Four 4 mm polyurethane air hoses enter an aluminium tube, 40 mm outside with a 3 mm wall, through a window milled in its side. The window is 52 mm along the tube and 20 mm high, with 5 mm corner radii, and its edges are left as cut. The tube belongs to a robot tool that accelerates at up to 3 g in a dusty weld cell, so the hoses rub wherever they touch. Design the part that keeps them off the metal. Clamps close round the tube 0.75 mm beyond each end of the window, so nothing may stand proud of the tube's outside, and the 34 mm bore must stay open for the hoses. Four are needed a year.

The part has to cover a cut edge that follows a cylinder, without standing outside it. That makes it a curved frame, awkward to mill. For four pieces a mould is out of the question, so it is powder-printed in PA12, which is tough and smooth enough for a hose to slide on.

The outside is 51.7 × 19.7 mm, which leaves 0.15 mm a side for glue. A 1.35 mm wall keeps an opening of 49 × 17 mm, ample for four 4 mm hoses. The outer face follows a radius of 19.85 mm, just under the tube's surface, so the clamps pass it.

Inward it runs to a radius of 16 mm, 1 mm past the tube's wall. A hose bending into the bore then meets plastic before it can reach the metal edge. The rims of the opening are rounded to 0.5 mm.

The model, in CadQuery:

```python
"""Window liner. Lines the window in the tube's wall, flush outside. The tube lies along x."""

import cadquery as cq

TUBE_D = 40  # drawn precision tube, h9
TUBE_WALL = 3
TUBE_WINDOW_L, TUBE_WINDOW_H, TUBE_WINDOW_R = 52, 20, 5  # the four air hoses enter the tube here, between two clamps
LINER_WALL, LINER_PLAY, LINER_LIP, LINER_EDGE = 1.5, 0.3, 1, 0.5  # liners keep the hoses off the metal's edges


def window_block(inset):
    return (
        cq.Workplane("XY")
        .rect(TUBE_WINDOW_L - 2 * inset, TUBE_WINDOW_H - 2 * inset)
        .extrude(TUBE_D / 2)
        .edges("|Z")
        .fillet(TUBE_WINDOW_R - inset)
    )


shell = (
    cq.Workplane("YZ")
    .circle((TUBE_D - LINER_PLAY) / 2)
    .circle(TUBE_D / 2 - TUBE_WALL - LINER_LIP)
    .extrude(TUBE_WINDOW_L, both=True)
)
liner = window_block(LINER_PLAY / 2).cut(window_block(LINER_WALL)).intersect(shell)

rims = [edge for face in liner.faces().vals() for wire in face.innerWires() for edge in wire.Edges()]
result = liner.newObject(rims).fillet(LINER_EDGE)
```
